A light toy spins on the spot by driving one wheel forward and the other back while its hard front wheel skids. Its two tyres have to supply the grip.

Measured from the wheel's axis:

- The hub is a plain drum, 11.4 mm across and 3 mm wide, without flanges. No glue.
- The axle stands 7.5 mm above the floor.
- The opening in the body round the wheel is 16.2 mm long, fore and aft.
- Each tyre carries about 0.16 N and must push with 0.08 N when the toy spins.
- Smooth wood and tile, some dust; about 390 rpm.
- No marks on the floor.
- 240,000 a year.

Pushing 0.08 N under a weight of 0.16 N takes a friction of 0.5. Hard plastic on tile falls short of that, while rubber has some in hand.

The ring is 15 mm across to suit the axle height and 3 mm wide to match the drum. Its bore is 10.9 mm, so it goes on with almost 5% stretch and holds itself. Rubber keeps its volume, so stretching can swell the outside to about 15.4 mm. The opening still leaves 0.8 mm in all.

That leaves a section about 2 mm thick, which is easy to press and to stretch on by hand. Both outer edges are rounded by 0.7 mm. Twenty-four shallow grooves, 0.2 mm deep, run straight across the tread. The mould parts round the middle of the tread, and a weighed charge of rubber keeps flash small.

CAD program (CadQuery, mm):

```python
"""Tyre."""

import cadquery as cq

WHEEL_D = 15
WHEEL_W = 3
TYRE_BORE = 10.9
TREADS = 24

treads = (
    cq.Workplane("XY")
    .polarArray(WHEEL_D / 2 + 0.3, 180 / TREADS, 360, TREADS)
    .circle(0.5)
    .extrude(WHEEL_W)
)

tyre = (
    cq.Workplane("XY")
    .circle(WHEEL_D / 2)
    .circle(TYRE_BORE / 2)
    .extrude(WHEEL_W)
    .edges("%CIRCLE")
    .edges(cq.selectors.RadiusNthSelector(-1))
    .fillet(0.7)
    .cut(treads)
)

result = tyre
```
